A gear motor hangs behind the 4 mm mounting plate of a bag sealer, and this piece joins the two. Use the output shaft's axis and the plate's rear face as datums.

The gearbox's front face must lie 58 mm behind the plate. It has a pilot 55 mm in diameter and 3 mm high, and four M6 threads on a 65 mm circle at 45 degrees. The gearbox's feet stand 1.5 mm proud of that face, from 34.5 mm above the axis and from 51.5 mm below it. On the motor's side a 90 mm flange, centred 30 mm below the axis, reaches 18.5 mm in front of the face; it begins 45 mm from the axis, and its screw heads 41.5 mm. The plate has four 4.5 mm holes, 53 mm to each side of the axis, 8 and 36 mm below it; screws come from the front.

A 53 mm gear sits on the shaft in the space between. Two more of that size mesh with it, centred 37 mm to each side and 35 mm above. All must turn freely.

The unit weighs 2.8 kg, with its mass about 85 mm behind the plate and 75 mm to one side, and delivers 3 N m. 3,000 a year.

The gears decide the shape. The upper two come down to about 8 mm above the shaft's axis, just where side walls would stand. So I fold a hat section whose walls exist only below the axis, and let the flat face alone rise 33 mm above it for the upper gearbox screws.

It is 4 mm S235, laser-cut, bent four times, bored and zinc-plated; a casting would need a tool for a part that sheet does well. The walls are 72 mm apart inside, which clears the 53 mm gear. The face has a 55.2 mm opening for the pilot, which centres the shaft, and four 6.6 mm holes. The opening's edge is only 4.4 mm from where the side bends begin, and 4 mm sheet wants about 8 mm, so bending can pull it out of round. I therefore have it laser-cut to 53 mm and bored to 55.2 mm after bending, with 1.1 mm all round to true it up. That costs one more clamping for each piece.

Two wings lie on the plate, tapped M4, so the screws need no nuts behind. The weight makes 28 N x 85 mm = 2.4 N m. Over the 28 mm between screw rows that is 85 N a row. The motor's overhang and the torque add 50 N a wing.

The model, in CadQuery:

```python
"""Motor support.

The origin is on the output shaft's axis, at the gearbox's front face; y is up,
and z runs toward the plate, whose rear face is at z = 58.
"""

import cadquery as cq

CLEAR_M6 = 6.6
M4 = 4
PLATE_T = 4
BOX_Y, SUPPORT_T, SUPPORT_HALF, SUPPORT_WING, SUPPORT_DOWN, SUPPORT_UP = 62, 4, 40, 60, 44, 33
SUPPORT_HOLES = [(s * (SUPPORT_WING - 7), y) for s in (-1, 1) for y in (-8, 8 - SUPPORT_DOWN)]
BOX_PILOT = 55
BOX_BOLT_R = 32.5

half, high, flat = SUPPORT_HALF - SUPPORT_T, BOX_Y - PLATE_T, SUPPORT_HALF - 2 * SUPPORT_T - 0.5


def is_bend(edge):
    return abs(edge.Center().x) < SUPPORT_WING - 1


def is_inside(edge):
    return 1 < edge.Center().z < high - 1


# The folded sheet; every bend has an inside radius of SUPPORT_T
sheet = (
    cq.Workplane("XZ")
    .polyline([
        (SUPPORT_WING, high),
        (half, high),
        (half, SUPPORT_T),
        (-half, SUPPORT_T),
        (-half, high),
        (-SUPPORT_WING, high),
        (-SUPPORT_WING, high - SUPPORT_T),
        (-SUPPORT_HALF, high - SUPPORT_T),
        (-SUPPORT_HALF, 0),
        (SUPPORT_HALF, 0),
        (SUPPORT_HALF, high - SUPPORT_T),
        (SUPPORT_WING, high - SUPPORT_T),
    ])
    .close()
    .extrude(SUPPORT_DOWN)
)
sheet = sheet.edges("|Y").filter(lambda e: is_bend(e) and is_inside(e)).fillet(SUPPORT_T)
sheet = sheet.edges("|Y").filter(lambda e: is_bend(e) and not is_inside(e)).fillet(2 * SUPPORT_T)

# The flat tongue
tongue = (
    cq.Workplane("XY")
    .box(2 * flat, SUPPORT_UP, SUPPORT_T, centered=(True, False, False))
    .edges("|Z and >Y")
    .fillet(8)
)

result = (
    sheet.union(tongue)
    .copyWorkplane(cq.Workplane("XY"))
    .circle((BOX_PILOT + 0.2) / 2)  # laser-cut to 53 mm, and bored to this size after bending
    .cutThruAll()
    .polarArray(BOX_BOLT_R, 45, 360, 4)
    .circle(CLEAR_M6 / 2)
    .cutThruAll()
    .pushPoints(SUPPORT_HOLES)
    .circle(M4 / 2)
    .cutThruAll()
)
```
